When stripping pliers close, a set screw must stop the moving arm at exactly the right place. This part holds that screw on the other arm.

- Stands on a hardened arm, 2.5 mm thick, in a ground 5 mm hole with a 0.3 mm chamfer at the top.
- Holds an M3 × 10 set screw parallel to the arm's face. The edge to be met is 7.3 mm from the hole's centre and is flat from 0 to 2.15 mm above the face.
- The screw is turned with a key from the far side.
- Force along the screw: 810 N, without working loose.
- A parked catch rests against its side, 4 mm from the centre. The catch's tab is 6 mm high, and a thumb needs at least 1 mm of it clear.
- 50,000 a year.

The force acts above the arm and tries to tip the post out, so I hold it in two ways. A 5.03 mm spigot is pressed into the 5 mm hole, and its hollow tail is rolled over to 6.8 mm behind the arm. That needs soft steel: S235, turned from bar and blackened.

The body is 8 mm across, where the catch rests, and its shoulder spreads the tipping load. It is 4.6 mm high, which leaves 1.4 mm of the tab clear.

The M3 thread runs right through, so the key enters from the far side. Its axis is 1.8 mm up: on the flat of the edge, with 0.3 mm of steel left under the thread. About 6.7 mm of the screw engages.

Below the chamfer 2.2 mm of hole bears on the spigot: 810 / (5 × 2.2) = 74 MPa. Tipping pulls on the tail with roughly 0.6 kN, which is to be tested.

The model, in CadQuery:

```python
"""Stop post."""

import cadquery as cq

ARM_T = 2.5
POST_HOLE = 5
POST_PRESS = 0.03
POST_TAIL = (POST_HOLE + POST_PRESS, 3.4, 6.8, 0.8)
TAIL_SINK, CURL_R = 0.6, 0.4
POST_D = 8
POST_H = 4.6
POST_CHAMFER = 0.3
DIMPLE_D, DIMPLE_DEPTH = 1.6, 0.45
STOP_M = 3
STOP_Z = 1.8


def turned(profile):
    """A round piece about z from its half section (r, z)."""
    return cq.Workplane("XZ").polyline(profile).close().revolve(360, (0, 0, 0), (0, 1, 0))


def set_tail(sizes):
    """A shank from z = 0 through the rear arm, its hollow end rolled over on the back."""
    shank, bore, curl = (d / 2 for d in sizes[:3])
    back = -ARM_T - sizes[3]
    profile = [
        (0, TAIL_SINK - ARM_T),
        (bore, TAIL_SINK - ARM_T),
        (bore, back),
        (curl, back),
        (curl, -ARM_T),
        (shank, -ARM_T),
        (shank, 0),
        (0, 0),
    ]
    return turned(profile).faces("<Z").edges().fillet(CURL_R)


tail = set_tail(POST_TAIL)

r = POST_D / 2
post = turned([
    (0, 0),
    (r, 0),
    (r, POST_H - POST_CHAMFER),
    (r - POST_CHAMFER, POST_H),
    (DIMPLE_D / 2, POST_H),
    (0, POST_H - DIMPLE_DEPTH),
]).union(tail)

stop_hole = (
    cq.Workplane("YZ", origin=(0, 0, STOP_Z))
    .circle(STOP_M / 2)
    .extrude(POST_D, both=True)
)

result = post.cut(stop_hole)
```
